A robot's elbow housing has a service window in its side, through which a fitter reaches two grease screws. The window needs a removable cover.

- Datum is the window's centre. The window is 104 mm long and 38 mm high, with 8 mm corners.
- The flat face round it reaches 77 mm to one side and 88 mm to the other, 35 mm down and 36 mm up. Below it the casting stands proud.
- The face has eight M4 threads, 7 mm deep, at 62 and 21 mm to each side, 27 mm above and below centre.
- A rubber gasket of the cover's outline lies between, 1.5 mm thick free and 1.2 mm fitted.
- Dust and coolant mist outside, IP54. No load but the gasket's.
- The housing rides on a moving arm, so weight counts.
- 400 a year.

The cover only has to press a gasket evenly and come off with a hand tool, so a flat plate is enough. At 400 a year I have it cut by laser, which needs no tooling, then tumbled to break the edges and powder coated. Aluminium 5052 keeps it to about 75 g.

The outline is 140 by 68 mm with 5 mm corners. That stays 1 mm clear of the proud casting below and leaves a band 15 mm wide or more round the window for the gasket. The eight holes are 4.5 mm for M4, no more than 54 mm apart. I choose 3 mm of thickness so that the plate stays flat between the screws while it squeezes the rubber by a fifth.

The model, in build123d:

```python
"""Elbow side cover, drawn flat on z = 0 with +y up. The window's centre is at x = 24, y = 142."""

import math
from collections import namedtuple
from build123d import *

Screws = namedtuple("Screws", "way level spots size length head", defaults=["ISO4762"])  # level: under the heads
Plate = namedtuple("Plate", "way level thickness")  # level: the face toward the casting
CLEAR = {3: 3.4, 4: 4.5, 5: 5.5, 6: 6.6, 8: 9, 10: 11, 12: 13.5, 16: 17.5}
WAYS = {"+X": (1, 0, 0), "-X": (-1, 0, 0), "+Y": (0, 1, 0), "-Y": (0, -1, 0), "+Z": (0, 0, 1), "-Z": (0, 0, -1)}
SQUEEZED = 1.2
CENTRE = (0, 0)


def grid(us, vs):
    return [(u, v) for u in us for v in vs]


def boxed(box, radius=0, grow=0):
    u0, u1, v0, v1 = box[0] - grow, box[1] + grow, box[2] - grow, box[3] + grow
    return [(u0, v0, radius), (u1, v0, radius), (u1, v1, radius), (u0, v1, radius)]


def on_gasket(way, seat, thickness):
    """A cover that lies on a gasket on a seat."""
    return Plate(way, seat + sum(WAYS[way]) * SQUEEZED, thickness)


CHEEK_Y = 77
CHEEK_COVER_BOX = (-46, 94, 108, 176)
CHEEK_COVER = on_gasket("+Y", CHEEK_Y, 3)
CHEEK_COVER_SCREWS = Screws("+Y", CHEEK_COVER.level + CHEEK_COVER.thickness, grid((-38, 3, 45, 86), (115, 169)), 4, 10, "ISO7380")


def point(way, level, at=CENTRE):
    return Vector({"X": (level, *at), "Y": (at[0], level, at[1]), "Z": (*at, level)}[way[-1]])


def outline(axis, level, corners):
    """A sketch across the axis through corners (u, v) or (u, v, radius)."""
    spots, runs = [point(axis, level, c[:2]) for c in corners], []
    for k, (p, c) in enumerate(zip(spots, corners)):
        a, b = (spots[k - 1] - p).normalized(), (spots[(k + 1) % len(spots)] - p).normalized()
        half, r = math.radians(a.get_angle(b)) / 2, c[2] if len(c) > 2 else 0
        runs.append((p + a * (r / math.tan(half)), p + (a + b).normalized() * (r / math.sin(half) - r), p + b * (r / math.tan(half))) if r else (p,))
    edges = []
    for run, after in zip(runs, runs[1:] + runs[:1]):
        edges += [Edge.make_three_point_arc(*run)] if len(run) > 1 else []
        edges += [Edge.make_line(run[-1], after[0])] if (run[-1] - after[0]).length > 1e-6 else []
    return Face(Wire(edges))


def rectangle(axis, level, box, radius=0, grow=0):
    return outline(axis, level, boxed(box, radius, grow))


def passing(*screws):
    return [(s.spots, CLEAR[s.size]) for s in screws]


sketch = rectangle("Z", 0, CHEEK_COVER_BOX, 5)
thickness = CHEEK_COVER.thickness
holes = passing(CHEEK_COVER_SCREWS)
threads = ()
windows = ()

with BuildPart() as part:
    extrude(sketch, amount=thickness, dir=(0, 0, 1))
    for window in windows:
        extrude(window, amount=thickness, dir=(0, 0, 1), mode=Mode.SUBTRACT)
    for spots, d in [*holes, *[(spots, thread[0]) for spots, thread in threads]]:
        with Locations(*spots):
            Hole(d / 2)

result = part.part
```
